Thirteen lute strings end their sounding length on this piece, then turn down into a pegbox that leans back 81.5°. Datum: the neck's front face, at its end.

The nut stands against the ends of the neck and of a fingerboard whose top is 3.2 mm above the datum. Its seat is 5.5 mm below the datum, 58 mm wide and 5.7 mm deep; beyond that the pegbox drops away. The strings' undersides must lie 4.2 mm above the datum, right at the fingerboard's end.

Courses are 8 mm apart, from 24 mm on the bass side to 24 mm on the treble side. The first six are pairs, with the second string 2.4 mm further toward the treble. The four thickest strings are 0.9 to 1.0 mm, the others 0.45 to 0.8 mm. Each pulls up to 40 N and slides a little at every tuning. Indoor use, 200 a year.

Strings under load saw at the nut each time they are tuned, so I use rosewood, which is dense and hard. It is sawn from strip to 58 x 5.5 mm and 10.1 mm high, one section along its whole length. Its top is 4.6 mm above the neck's face, so grooves 0.4 mm deep put the strings at 4.2.

Each groove is highest at the fingerboard's end and then falls on a 5.52 mm radius. The string therefore leaves at a definite point, which fixes the sounding length, and bends gradually toward the pegbox. The rear top edge is rounded at 4 mm for the same turn. The groove turns 85° before it runs out at the rear face, and the string, which needs little more than the pegbox's 81.5°, leaves it clear of the edge. On a 6 mm radius the groove would turn only 66°, and the string would take the last 15° or so over a sharp edge.

The grooves are round-bottomed and wider than their strings, 1.5 mm for the four thickest and 1.0 mm for the rest, so each string settles in the middle. The grooves run up to 0.92 mm deep under the rear rounding, where a full round would close over: the mouth of a 1.0 mm groove would narrow to 0.55 mm, and the eight strings of 0.6 to 0.8 mm wouldn't drop in. The groove walls therefore go straight up from their widest point, open at the full 1.0 or 1.5 mm, as a ball cutter fed from above leaves them. The strings press the nut down and back into its corner, so a dab of glue is enough.

The part in FreeCAD (millimetres):

```python
"""Nut. Its origin is where the strings leave it, on the neck's face."""

import FreeCAD as App
import Part
from FreeCAD import Vector

COURSES = 7
NUT_PITCH = 8
NUT_PAIR = 2.4
GAUGES = [1, 1, 0.9, 0.9, 0.8, 0.8, 0.7, 0.7, 0.7, 0.7, 0.6, 0.6, 0.45]  # bass to treble
NUT_HALF = 29
TONGUE_T = 5.5
NUT_W, NUT_TOP, NUT_R = 5.5, 4.6, 4  # the grooves lie 0.1 above the line of the fret tops
GROOVE_DEPTH, GROOVE_R = 0.4, 5.52  # on this radius a groove turns 85 degrees by the rear face, more than its string does
GROOVE_CUT = 3  # the height of the cut, which leaves each groove open above
GROOVE_D = 4 * [1.5] + 9 * [1]  # each string centres itself in a round groove wider than it is; 1 is the finest ball cutter used here
PEGS = len(GAUGES)


def string_xs(pitch, pair):
    """Six pairs from the bass side, then the single top string."""
    edge = (COURSES - 1) * pitch / 2
    return [c * pitch + k * pair - edge for c in range(COURSES) for k in (0, 1)][:PEGS]


nut = Part.makeBox(2 * NUT_HALF, NUT_W, TONGUE_T + NUT_TOP, Vector(-NUT_HALF, 0, -TONGUE_T))
top_rear = [
    e for e in nut.Edges
    if e.CenterOfMass.y > NUT_W - 0.01 and e.CenterOfMass.z > NUT_TOP - 0.01
]
nut = nut.makeFillet(NUT_R, top_rear)

bottom = NUT_TOP - GROOVE_DEPTH
axis_z = bottom - GROOVE_R
grooves = []
for x, d in zip(string_xs(NUT_PITCH, NUT_PAIR), GROOVE_D):
    # A round bottom, with walls straight up from its widest point
    r = d / 2
    left = Vector(x - r, 0, bottom + r)
    right = Vector(x + r, 0, bottom + r)
    arc = Part.Arc(left, Vector(x, 0, bottom), right).toShape()
    walls = Part.makePolygon([
        right,
        Vector(x + r, 0, bottom + GROOVE_CUT),
        Vector(x - r, 0, bottom + GROOVE_CUT),
        left,
    ])
    profile = Part.Face(Part.Wire([arc] + walls.Edges))
    grooves.append(profile.revolve(Vector(0, 0, axis_z), Vector(-1, 0, 0), 90))

result = nut.cut(grooves)
Part.show(result)
```
